Please design the ring that keeps the lenses of a binocular eyepiece in their cell. It screws into the cell's M26 x 0.5 thread and bears on the flat front of a 25 mm lens, which lies 7.8 mm from the cell's front end. Another ring later fills the first 4 mm of the same thread, so yours has 3.8 mm of length. The light needs 23 mm clear. The lenses and spacer behind it weigh under 30 g, and the only loads are their knocks and the tightening. It is fitted once on the bench, from the front, and must not throw glare into the view. Two go into each instrument: 10,000 a year.

A length of 3.5 mm leaves 0.3 mm to the ring in front and gives seven turns of thread, plenty for 30 g of glass. The 23.4 mm bore clears the light and still covers a 0.8 mm rim of the lens all round. Under the thread about 1 mm of metal remains.

There is no room for a head, so two opposite slots, 1.5 mm wide and 1 mm deep, take a flat key from the front. The ring is turned from 6061-T6 aluminium tube, the slots are milled, and tumbling takes off their burrs before they can shed chips onto the lens. Black anodising keeps the bore from shining.

CAD program (OpenSCAD, mm):

```openscad
// Lock ring. Its slotted front face lies on z = 0, 4.3 mm behind the cell's front end; +z points to the lens.

$fn = 96;

key_w = 1.5;  // width and depth of the slots for the key that turns the ring
key_h = 1;
lock_thread = 26;
lock_h = 3.5;
lock_bore = 23.4;

eps = 0.01;

module ring() {
    linear_extrude(lock_h)
        difference() {
            circle(d = lock_thread);
            circle(d = lock_bore);
        }
}

module key() {
    translate([-(lock_thread + 2) / 2, -key_w / 2, -eps])
        cube([lock_thread + 2, key_w, key_h + eps]);
}

difference() {
    ring();
    key();
}
```
